The bed of a robot's linear axis: it lies on a welding table and carries two guide rails. 300 a year. The shop's milling machines can't take its length of 2,060 mm.

Datum: middle of the underside at one end, x along the bed.
- Rails: 15 mm wide, at y = ±45, undersides at z = 14; M4 screws every 60 mm from x = 40, 34 a rail. One rail must be located sideways.
- Table: M8 countersunk bolts on a 50 mm grid, rows at y = ±25, first at x = 30.
- Carriage: its middle hangs to z = 10 within y = ±27. Its arms pass outward above z = 46; its outer parts start at y = ±76.5 and hang to z = 38.
- Both ends: M5 screws at (y, z) = (±45, 7) and (±70, 38), 4 mm dowels at (±69, 6).
- M8 x 1 switches through the +y wall at z = 26, 50 mm from each end.
- A guide block may pull up with 3.7 kN.
- The finished bed must also accept clamps from outside.

A constant section two metres long suits an extrusion in 6063-T6. It is a trough 150 mm wide: a 6 mm floor for the table bolts, 10 mm walls up to z = 44, which leave 2 mm under the carriage's arms, and a thick strip under each rail.

The rails need truer seats than an extrusion gives. Since the piece can't be milled, it is pressed straight to 0.3 mm, then both seats and a 2.5 mm shoulder are ground in one clamping. The shoulder locates the rail at +y; the other rail is set from it by running the carriage along. A relief groove keeps the corner clear of the rail's edge. All holes are drilled in a jig that lies against the ground faces.

The strips are 14 mm thick, enough for a long M4 thread. If one screw took the whole 3.7 kN it would see about 420 MPa. A T-slot in each side takes the outside clamps, which must stay below z = 38 to clear the carriage's outer parts.

The part in FreeCAD (millimetres):

```python
"""Track profile."""

import math
import FreeCAD as App
import Part
from FreeCAD import Vector

PITCH = {2.5: 0.45, 3: 0.5, 4: 0.7, 5: 0.8, 6: 1.0, 8: 1.25}
TRACK_START = -1076
TRACK_END = 984
TRACK_HALF = 75
TRACK_FLOOR = 6
TRACK_WALL = 10
SLOT_LOW = 44
TRACK_LENGTH = TRACK_END - TRACK_START
RAIL_Y = 45
RAIL_Z = 14
RAIL_PITCH = 60
RAIL_HOLES = 34
RAIL_HALF = 7.5
SHOULDER = 2.5
SEAT_RELIEF = 0.8
SHOULDER_BACK = 57
SWITCH_XS = (50, TRACK_LENGTH - 50)
SWITCH_Z = 26
TRACK_PORTS = [(side * y, z) for side in (-1, 1) for y, z in ((RAIL_Y, 7), (70, 38))]
TRACK_PINS = [(-69, 6), (69, 6)]
TRACK_PIN_DEPTH = 7
RAIL_XS = [(TRACK_LENGTH - RAIL_PITCH * (RAIL_HOLES - 1)) / 2 + k * RAIL_PITCH for k in range(RAIL_HOLES)]


def tan(degrees):
    return math.tan(math.radians(degrees))


def outline(points):
    """A face through corners."""
    return Part.Face(Part.makePolygon([*points, points[0]]))


def half_section(points):
    """Corners (radius, z), to be revolved about z."""
    return outline([Vector(r, 0, z) for r, z in points])


def spun(points):
    return half_section(points).revolve(Vector(0, 0, 0), Vector(0, 0, 1), 360)


def drilled(d, depth, point=140):
    """A hole from z = 0 downward that ends in the drill's point."""
    return spun([(0, 0), (d / 2, 0), (d / 2, -depth), (0, -depth - d / 2 * tan(90 - point / 2))])


def tapped(m, depth):
    """A blind thread from z = 0 downward, with the tapping hole below it."""
    core, below = round(m - PITCH[m] + 0.001, 1 if m > 3 else 2) / 2, depth + 1.6 * PITCH[m]
    return spun([(0, 0), (m / 2, 0), (m / 2, -depth), (core, -depth), (core, -below), (0, -below - core * tan(20))])


def at_each(tool, points, axis=Vector(0, 0, 1)):
    """Copies of a hole at points, with its z turned to the axis."""
    turn = App.Rotation(Vector(0, 0, 1), axis)
    return [tool.transformed(App.Placement(p, turn).toMatrix()) for p in points]


def at_ends(tool, points):
    """Copies of a hole at points (y, z) of both end faces, cut into the profile."""
    return (at_each(tool, [Vector(0, y, z) for y, z in points], Vector(-1, 0, 0))
            + at_each(tool, [Vector(TRACK_LENGTH, y, z) for y, z in points], Vector(1, 0, 0)))


def profile_corners(stock=0.0, side_stock=0.0):
    """(y, z) of the base extrusion: a groove and a T-slot in each side, and a seat for each rail. Drawn finished; stock and side_stock would add what is to be ground off the seats and the shoulder."""
    # Seats and shoulder are finished in one clamping, and all holes are placed from them. The second rail is set from the first by running the carriage along.
    # The profile is too long for the mill and is ground
    out, inner, seat, edge = TRACK_HALF, TRACK_HALF - TRACK_WALL, RAIL_Z + stock, RAIL_Y + RAIL_HALF - side_stock
    wall = [(out - 1, 0), (out, 1), (out, 10), (out - 1.5, 11), (out - 1.5, 13), (out, 14), (out, 23), (out - 2, 23), (out - 2, 21), (out - 6, 21), (out - 6, 31), (out - 2, 31), (out - 2, 29),
            (out, 29), (out, SLOT_LOW - 1), (out - 1, SLOT_LOW), (inner, SLOT_LOW), (inner, TRACK_FLOOR + 2), (inner - 2, TRACK_FLOOR)]
    inside = [(RAIL_Y - 9, seat), (RAIL_Y - 10.5, TRACK_FLOOR)]
    relief = [(edge, RAIL_Z + SEAT_RELIEF), (RAIL_Y + 9, RAIL_Z + SEAT_RELIEF), (RAIL_Y + 9, RAIL_Z - SEAT_RELIEF), (RAIL_Y + 5, RAIL_Z - SEAT_RELIEF), (RAIL_Y + 5, seat)]
    master = [*wall, (SHOULDER_BACK, TRACK_FLOOR), (SHOULDER_BACK, RAIL_Z + SHOULDER), (edge, RAIL_Z + SHOULDER), *relief, *inside]
    return master + [(-y, z) for y, z in [*wall, (RAIL_Y + 10.5, TRACK_FLOOR), (RAIL_Y + 9, seat), *inside][::-1]]


TABLE_BOLTS = [(30 + 50 * k, side * 25) for k in (0, *range(2, 39, 3), 40) for side in (-1, 1)]

profile = outline([Vector(0, y, z) for y, z in profile_corners()]).extrude(Vector(TRACK_LENGTH, 0, 0))
profile = profile.cut([Part.makeCylinder(2, RAIL_Z, Vector(x, side * RAIL_Y, 0)) for x in RAIL_XS for side in (-1, 1)])
table_bolt = spun([(0, 0), (4.5, 0), (4.5, TRACK_FLOOR - 4.5), (9, TRACK_FLOOR), (0, TRACK_FLOOR)])
profile = profile.cut(at_each(table_bolt, [Vector(x, y, 0) for x, y in TABLE_BOLTS]))
profile = profile.cut(at_ends(tapped(5, 13), TRACK_PORTS))
profile = profile.cut(at_ends(drilled(4, TRACK_PIN_DEPTH), TRACK_PINS))
profile = profile.cut([Part.makeCylinder(4, TRACK_WALL, Vector(x, TRACK_HALF - TRACK_WALL, SWITCH_Z), Vector(0, 1, 0)) for x in SWITCH_XS])  # M8 x 1

result = profile
Part.show(result)
```
